Every manipulator must show its rated load and serial number where people can read them. The place is the front rib of its column, a folded steel channel 230 mm wide whose outer corners have a radius of 26 mm. Two M4 threads wait there, 150 mm apart on a level line, 2,065 mm above the base plate. The text has to stay legible for the machine's life in a mill hall with oil, scale dust and regular wiping. No load acts on the part. Three are needed a year, each with its own data.

The rib's corners take 26 mm on each side, which leaves a flat 178 mm wide. A plate of 170 mm lies wholly on it, so no edge stands off to catch a cloth or a sleeve.

Brass does not rust when its surface is scratched, and it takes engraved or stamped text well. At 1.5 mm it is stiff enough to lie flat between two screws. The height of 75 mm gives room for several lines.

- Two 4.5 mm holes at ±75 mm match the threads, 10 mm from the ends.
- Corners are rounded to 4 mm.

Laser cutting suits three a year, as it needs no tool. Tumbling afterwards takes the burr off every edge at once.

CAD program (CadQuery, mm):

```python
"""Rating plate."""

import cadquery as cq

SIDES = (-1, 1)
CLEAR = {4: 4.5, 5: 5.5, 6: 6.6, 8: 9, 10: 11, 12: 13.5, 16: 17.5, 20: 22, 24: 26}
RATING_PLATE = (170, 75, 1.5)
RATING_SCREW = 75


result = (
    cq.Workplane("XY")
    .box(*RATING_PLATE, centered=(True, True, False))
    .edges("|Z")
    .fillet(4)
    .faces(">Z")
    .workplane(origin=(0, 0, 0))
    .pushPoints([(s * RATING_SCREW, 0) for s in SIDES])
    .hole(CLEAR[4])
)
```
